A small tracked robot has a cargo tray with a lid that a servo swings through 180 degrees. This part joins the servo to the lid.

- Servo side: a round horn, 20 mm across, with four M3 threads on a 14 mm circle. A central M3 screw, head 5.7 mm, must stay reachable.
- Lid side: a flat 3 mm sheet, parallel to the servo's axis. Its near face lies 8 mm from the axis, and it begins 20 mm out from it.
- The lid has two 3.4 mm holes, 28 and 52 mm out from the axis and 11 mm outboard of the horn's face.
- Torque: 3.2 N m when the servo stalls. A plain pivot on the lid's other side shares the weight but no torque.
- Indoor use. One a year.

The part has to turn a corner, from the horn's face to the lid's, so one bend does it. It is laser-cut from 2 mm 5052, which folds well, then drilled and painted.

The upright web has a boss reaching 11.5 mm from the axis, which covers the 20 mm horn. It has four clearance holes and a 6.5 mm eye for the central screw. The boss reaches past the lid's plane, but it has ended by the time the lid begins at 20 mm.

From 20 to 60 mm a foot is folded outward, its face 8 mm from the axis, with the two lid holes in it. The boss's edge slopes up to the start of the bend, so the fold runs free of it.

Where the web meets the foot, about 14 mm high, the stall torque gives 3200 / (2 x 14²/6) = 49 MPa. 5052-H32 yields at about 190.

The part in CadQuery (millimetres):

```python
"""Left flap fitting."""

import cadquery as cq

PLATE, SHEET, THIN = 3, 2, 1.5
BEND_R = {PLATE: 4, SHEET: 2, THIN: 1.5}
CLEAR = {2: 2.2, 3: 3.4, 4: 4.5}
FLAP_START = 20
FLAP_OFF = 8
FITTING_END = 60
FITTING_W = 12
FITTING_SCREWS, FITTING_SCREW_OUT = (28, 52), 7
SERVO = dict(l=40.4, w=20, up=10, down=26.7, axis=10.1, ears=54.5, holes=(49.5, 10), hole=4.4, collar=(13, 1.6), spline=5.9, horn=(20, 3.5, 16.5), pcd=14, screw=3, eye=6.5)


def bend_out(t):
    """From the start of a right-angled bend to the outside of its flange."""
    return BEND_R[t] + t


def horn_holes(servo, t):
    """Four screws, and an eye that clears the screw in the spline."""
    return (
        cq.Workplane("XY")
        .circle(servo["eye"] / 2)
        .polarArray(servo["pcd"] / 2, 45, 360, 4)
        .circle(CLEAR[servo["screw"]] / 2)
        .extrude(t)
    )


holes = horn_holes(SERVO, SHEET)

edge, boss = bend_out(SHEET) - FLAP_OFF, 11.5
length = FITTING_END - FLAP_START

fitting = (
    cq.Workplane("XY")
    .polyline([(-boss, -boss), (12, -boss), (FLAP_START, edge), (FITTING_END, edge), (FITTING_END, 7), (-boss, boss + 1)])
    .close()
    .extrude(SHEET)
    .edges("|Z").edges("<X").fillet(11)
    .edges(cq.selectors.NearestToPointSelector((12, -boss, SHEET / 2))).fillet(8)
    .edges(cq.selectors.NearestToPointSelector((FITTING_END, 7, SHEET / 2))).fillet(6)
    .cut(holes)
)

bend = (
    cq.Workplane("XZ", origin=(0, edge, 0))
    .moveTo(FLAP_START, 0)
    .rect(length, SHEET, centered=False)
    .revolve(90, (0, bend_out(SHEET), 0), (-1, bend_out(SHEET), 0))
)

foot = (
    cq.Workplane("XZ", origin=(0, SHEET - FLAP_OFF, bend_out(SHEET)))
    .moveTo(FLAP_START, 0)
    .rect(length, FITTING_W, centered=False)
    .extrude(SHEET)
    .edges("|Y").edges(">Z").fillet(3)
    .pushPoints([(x, FITTING_SCREW_OUT) for x in FITTING_SCREWS])
    .circle(CLEAR[3] / 2)
    .cutThruAll()
)

result = fitting.union(bend).union(foot)
```
